Grippers are changed often on this robot arm. The part between the last reducer and the gripper has to stand that.

- Tool side, with the bolt circle of ISO 9409-1-63: 80 mm across, six M6 threads on a 63 mm circle, and two 6 mm dowel holes on the same circle.
- Reducer side, datum z = 0 at its output face: 70 mm across, twelve M3 threads on a 62 mm circle, the first 15 degrees from a dowel.
- A shaft of 25 mm spins in the middle and ends at z = 5. Inside it stands a fixed guard tube, 19 mm across, whose bush ends at z = 5.6. A seal of 37 x 4 mm sits round it on the face.
- A fixed collar, 88 mm across, ends at z = -3.
- Two hoses and a cable, each 4 mm, pass through the centre.
- Load: 10 kg, and 73 N m of torque at peak.
- 600 a year.

Frequent gripper changes wear threads and dowel holes, so the flange is C45 steel, turned, then drilled, reamed and tapped, and nickel plated against rust.

The tool face is at z = 10. That gives the M6 threads 10 mm, or 1.7 diameters. They go right through, so a tool's screws must not reach deeper than that, or they press on the reducer. A 2 mm skirt grips the 70 mm output and centres the flange; it stops 1 mm above the fixed collar.

The twelve M3 heads are sunk in the tool face. They lie 15 degrees from the M6 and dowel holes, which leaves about 1.9 mm of steel between them. At peak each takes 73 / 0.031 / 12 = 196 N, held by friction.

Behind, the flange has a seat for the seal and a 27 mm recess, 1 mm clear of the spinning shaft and 0.4 mm clear of the guard tube's bush. The bore is 13 mm; three 4 mm lines need 8.6.

The model, in OpenSCAD:

```openscad
// Tool flange. z = 0 is the actuator's seat, 33.5 mm below the reducer's output face; the tool face looks along +z.

$fn = 96;
eps = 0.5;

HAND = 155;
LEAD_IN = 0.5;  // chamfer at every fit
CLEAR = 3.4;
HEAD = 5.5;  // ISO 4762: head

// Actuator
screw = 3;
out_d = 70;  // circular spline
out_pcd = 62;
length = 28.5;  // of the reducer
flange = 5;
shaft = 25;
bearing_d = 37;
top = flange + length;  // the output face

SEAL_W = 4;
NOSE = 5;
RING_ANGLES = [15:30:345];

// bolt circle, thread and pin of ISO 9409-1-63
TOOL_D = 80;
TOOL_T = 12;
TOOL_PCD = 63;
TOOL_BORE = 13;
TOOL_SCREW = 6;
TOOL_DOWEL = 6;

face = 111.5;  // x of the twist joint's face
TOOL_Z = HAND - face;  // the tool face, above the last actuator's seat
back = TOOL_Z - TOOL_T;
through = TOOL_Z - top + 0.5;

function xy(p) = [p[0], p[1]];
function toward(p, q, d) = p + (q - p) * d / norm(q - p);

// A closed outline of (radius, height) points; a third number chamfers that corner.
function chamfered(points) = let (n = len(points)) [
    for (i = [0:n - 1])
        let (p = xy(points[i]),
             before = xy(points[(i + n - 1) % n]),
             after = xy(points[(i + 1) % n]))
        each len(points[i]) == 2
            ? [p]
            : [toward(p, before, points[i][2]), toward(p, after, points[i][2])]
];

module polar(pcd, angles) {
    for (a = angles)
        rotate([0, 0, a])
            translate([pcd / 2, 0, 0])
                children();
}

// A hole that starts on the tool face and runs down.
module hole(d, depth) {
    translate([0, 0, TOOL_Z - depth])
        cylinder(d = d, h = depth + eps);
}

module tool_flange_outline() {
    polygon(chamfered([
        [out_d / 2, back, LEAD_IN],
        [TOOL_D / 2, back, LEAD_IN],
        [TOOL_D / 2, TOOL_Z, 1],
        [TOOL_BORE / 2, TOOL_Z, LEAD_IN],
        [TOOL_BORE / 2, top + NOSE + 1, LEAD_IN],
        [shaft / 2 + 1, top + NOSE + 1],
        [shaft / 2 + 1, top + SEAL_W],
        [bearing_d / 2, top + SEAL_W],
        [bearing_d / 2, top, LEAD_IN],
        [out_d / 2, top]
    ]));
}

module tool_flange_holes() {
    // output screws, for the screws into a circular spline, from the far side of a floor
    polar(out_pcd, RING_ANGLES) {
        hole(CLEAR, TOOL_Z - top + 1.5);
        hole(HEAD + 1, screw + 0.3);
    }

    // tool screws
    polar(TOOL_PCD, [30:60:330])
        hole(TOOL_SCREW, through);

    // tool dowels, reamed
    polar(TOOL_PCD, [0, 180])
        hole(TOOL_DOWEL, through);
}

difference() {
    rotate_extrude()
        tool_flange_outline();
    tool_flange_holes();
}
```
